- Covers the servo plugs and leads on the back of a hand exoskeleton, where sleeves and fingers could snag them.
- Datum: top of the base; x across from the centre line, y toward the fingers.
- Circuit board: x -20 to 30, y -25.5 to -4.5, top at z 3.6. A row of plugs at y -14.4 reaches z 11.6, and its leads need 5 mm above that.
- Leads and a cable come in from both sides and from the front. The cable's clamp stands on the base at x -29 to -23.4, y -24.9 to -8.1. Its ends reach z 9.9, the screw heads on them z 11.5 and its middle z 11.9.
- M2 threads in the base at x ±24.5, y -30.
- A servo guard begins at y -11, from z 21 up.
- Thin sensor leads run forward along the centre line. Two sensor boards face each other there at x ±5, between y 0 and 23. Their screw heads, 4 mm across, stand 1.6 mm out toward the centre line; the left board has one at y 14, z 28.5.
- Knocks by hand and a 750 mm fall. Ten a year.

I need a light hood that is open where leads enter, plus a narrow roof over the sensor leads. One 1.6 mm wall does both, printed in PA12, which bends under a knock and needs no mould for ten a year.

The hood is 58 mm wide with open ends. It rises from the base in a 12 mm radius and then slopes up. Over the plugs its underside is at about 19 mm, which leaves 7 mm for the leads. It stops at y -11.5, half a millimetre short of the servo guard. Its curve clears the rear corner of the cable's clamp by 0.4 mm.

From its front edge a tongue 6.5 mm wide runs on between the sensor boards, with 1.75 mm free to the board on each side and about 0.8 mm to the nearest screw head. As a thin cantilever it would be floppy, so a spine underneath makes it 3 mm deep. Where it leaves the hood the corners have 7 mm fillets. Two ears, 2 mm thick, take the screws behind the hood, where a driver reaches them.

The model, in OpenSCAD:

```openscad
// Cable cover.

$fn = 96;
eps = 0.01;

M2_CLEAR = 2.4;
COVER_W = 58;
COVER_WALL = 1.6;
COVER_AXIS = [-15.5, 6.5];
COVER_R = 12;
COVER_FRONT = -11.5;
TONGUE_W = 6.5;
TONGUE_END = 16;
TONGUE_TOP = 32.5;
TONGUE_FLARE = 7;
COVER_SWEEP = [-20, 35];
SWEEP_R = 16;
CREST_Y = 9;
CREST_R = 12;
SPINE_W = 4.5;
SPINE_T = 2.2;
COVER_SCREW_X = 24.5;
COVER_SCREW_Y = -30;
COVER_EAR_T = 2;
COVER_EAR_D = 5;
COVER_CORNER = 2;

COVER_SCREWS = [for (way = [-1, 1]) [way * COVER_SCREW_X, COVER_SCREW_Y]];

y = COVER_AXIS[0];
z = COVER_AXIS[1];
middle = COVER_R - COVER_WALL / 2;
crest = TONGUE_TOP - COVER_WALL / 2;
wheels = [
    [y - middle, 0, 0],
    [y, z, -middle],
    [COVER_SWEEP[0], COVER_SWEEP[1], SWEEP_R],
    [CREST_Y, crest - CREST_R, -CREST_R],
    [TONGUE_END, crest, 0]
];
spine_wheels = [
    for (i = [0 : len(wheels) - 2]) wheels[i] + [0, 0, COVER_WALL * 0.7],
    [TONGUE_END, crest - COVER_WALL * 0.7, 0]
];

function polar(radius, angle) = radius * [cos(angle), sin(angle)];

function heading(v) = atan2(v[1], v[0]);

// The headings of the straight runs of a line round wheels [x, y, r]; it turns left round a positive r.
function belt(wheels) = [
    for (i = [0 : len(wheels) - 2])
        let (a = wheels[i], b = wheels[i + 1], span = [b[0] - a[0], b[1] - a[1]])
            heading(span) + asin((a[2] - b[2]) / norm(span))
];

// The point on a wheel where the line has a given heading, moved sideways by off.
function rim(wheel, way, off) = [wheel[0], wheel[1]] + polar(wheel[2] + off, way - 90);

// One side of a ribbon, from its first point to its last.
function side(wheels, off) =
    let (ways = belt(wheels), last = len(ways)) [
        rim(wheels[0], ways[0], off),
        for (i = [1 : last - 1])
            let (turn = ways[i] - ways[i - 1], n = ceil($fn * abs(turn) / 360))
                for (k = [0 : n]) rim(wheels[i], ways[i - 1] + turn * k / n, off),
        rim(wheels[last], ways[last - 1], off)
    ];

// The section of a strap or thin wall that runs from a point, round wheels, to a point.
module ribbon(wheels, thickness) {
    near = side(wheels, -thickness / 2);
    far = side(wheels, thickness / 2);
    polygon(concat(near, [for (i = [len(far) - 1 : -1 : 0]) far[i]]));
}

// A section in y and z, extruded to both sides of the middle.
module across(width) {
    rotate([90, 0, 90])
        linear_extrude(width, center = true)
            children();
}

module plan() {
    offset(r = COVER_CORNER) offset(delta = -COVER_CORNER)
        offset(r = -TONGUE_FLARE) offset(delta = TONGUE_FLARE)
            union() {
                translate([-COVER_W / 2, COVER_FRONT - 2 * COVER_R])
                    square([COVER_W, 2 * COVER_R]);
                translate([-TONGUE_W / 2, COVER_FRONT - 1])
                    square([TONGUE_W, TONGUE_END - COVER_FRONT + 0.5]);
            }
}

module shell() {
    intersection() {
        union() {
            across(COVER_W + 2 * eps)
                ribbon(wheels, COVER_WALL);
            // a spine under the tongue
            across(SPINE_W)
                intersection() {
                    ribbon(spine_wheels, SPINE_T);
                    translate([y, z]) square(4 * COVER_R);
                }
        }
        translate([0, 0, -1])
            linear_extrude(TONGUE_TOP + 2)
                plan();
    }
}

module ear() {
    cylinder(d = COVER_EAR_D, h = COVER_EAR_T);
    translate([-COVER_EAR_D / 2, 0, 0])
        cube([COVER_EAR_D, y - middle - COVER_SCREW_Y, COVER_EAR_T]);
}

difference() {
    union() {
        shell();
        for (at = COVER_SCREWS)
            translate(at) ear();
    }
    for (at = COVER_SCREWS)
        translate([at[0], at[1], -eps])
            cylinder(d = M2_CLEAR, h = COVER_EAR_T + 2 * eps);
}
```
